- Keeps rain off the wiring behind a lantern's back panel, but leaves the way open to a 4 in outlet box.
- Datum: box centre, on the panel's rear face. The wall is 20.7 mm behind it.
- A wire channel 40 mm wide and 16 mm deep stands on the panel along the centre line. Two M3 threaded standoffs in it end 16 mm behind the panel, 70 mm above and below centre.
- A foam ring, 127 mm outside, 105 mm bore, 6 mm thick, seals to the wall and should be squeezed by about a third, with some 100 N.
- A bracket ear 35.8 mm wide passes through, up to 39.3 mm above centre.
- The roof's rear rim hangs down to 190 mm above centre, its inner face 19.2 mm behind the panel; the roof's underside is at 200.7. The floor's rim ends 190 mm below centre.
- Corner posts begin 75 mm either side.
- 400 a year, outdoors.

Water runs down the wall, so the cover has to shed it at the head and seal only round the box. It is a tray of 0.76 mm copper, laser-cut, with four rims folded toward the panel, then darkened.

The rims make it 16.8 mm deep. It then rests on panel and standoffs together and leaves 4 mm for the 6 mm foam.

The tray is 130 x 387 mm. Its head reaches 198.5 mm above centre, 8.5 mm up behind the roof's rim, so run-off falls outside it. Its foot stops 1.5 mm above the floor's rim, and 10 mm is free at each side.

The 100 mm opening passes the bracket's ear and stays inside the foam's bore. Two M3 screws on the centre line, just outside the foam, hold it to the standoffs, which carry the squeeze into the channel.

The mains leads turn down over the opening's foot into the channel, and a bare edge of 0.76 mm sheet can cut their insulation. So the opening is deburred, and 30 mm of push-on nylon edge trim covers its foot, centred between the channel's legs, which stand 36 mm apart. A round foot would leave the trim only 2.5 mm of sheet inside the foam's bore. The foot is therefore cut flat, 46 mm below centre, which leaves 4.3 mm at the trim's ends; the trim may reach 4 mm onto the sheet.

The model, in CadQuery:

```python
"""Rear cover. Closes the wiring room toward the wall, but for an opening onto the outlet box.

The origin is the middle of the tray's outer face, 5 mm above the box centre and 16.76 mm behind the panel; y points up, z toward the panel.
"""

import cadquery as cq

T = 0.76
HEIGHT = 403
RIM = 11.5
CORNER_RELIEF, INSET = 3, 1.6  # the bends and the rims stop short of the tray's corners by these, less T
MID = HEIGHT / 2
M3_CLEAR = 3.4
CHANNEL_LEG = 16
COVER_W, COVER_END, COVER_LAP, COVER_HOLE, COVER_SCREW_Z = 130, 13, 8.5, 100, 70  # its head is tucked behind the roof's rear rim
COVER_H = HEIGHT - RIM + COVER_LAP - COVER_END
COVER_MID = COVER_END + COVER_H / 2
COVER_SCREWS = [(0, -COVER_SCREW_Z), (0, COVER_SCREW_Z)]
COVER_FLAT = 46  # the opening's flat foot, below the box centre; it takes 30 mm of edge trim under the mains leads
FLAT_X = (COVER_HOLE**2 / 4 - COVER_FLAT**2) ** 0.5  # half its length


def strip(plane, across, high):
    """Section of a sheet with two folded rims; the inside radius is one thickness."""
    inner, flat = across - T, across - 2 * T
    return (
        cq.Workplane(plane)
        .moveTo(-across, high)
        .lineTo(-across, 2 * T)
        .tangentArcPoint((-flat, 0), relative=False)
        .lineTo(flat, 0)
        .tangentArcPoint((across, 2 * T), relative=False)
        .lineTo(across, high)
        .lineTo(inner, high)
        .lineTo(inner, 2 * T)
        .tangentArcPoint((flat, T), relative=False)
        .lineTo(-flat, T)
        .tangentArcPoint((-inner, 2 * T), relative=False)
        .lineTo(-inner, high)
        .close()
    )


def tray(half_x, half_y, side_rim, end_rim):
    """A sheet with four folded rims, its outer face on z = 0."""
    part = cq.Workplane("XY")
    for plane, across, along, high in (("XZ", half_x, half_y, side_rim), ("YZ", half_y, half_x, end_rim)):
        rim = across - T / 2
        middle = (high + 3 * T) / 2
        sheet = strip(plane, across, high).extrude(along + T - CORNER_RELIEF, both=True)
        rims = (
            cq.Workplane(plane)
            .pushPoints([(-rim, middle), (rim, middle)])
            .rect(T, high - 3 * T)
            .extrude(along + T - INSET, both=True)
        )
        part = part.add(sheet.union(rims))
    return part.combine()


holes = (
    cq.Workplane("XY", origin=(0, MID - COVER_MID, 0))
    .moveTo(-FLAT_X, -COVER_FLAT)
    .threePointArc((0, COVER_HOLE / 2), (FLAT_X, -COVER_FLAT))
    .close()
    .pushPoints(COVER_SCREWS)
    .circle(M3_CLEAR / 2)
    .extrude(2 * T, both=True)
)

result = tray(COVER_W / 2, COVER_H / 2, CHANNEL_LEG + T, CHANNEL_LEG + T).cut(holes)
```
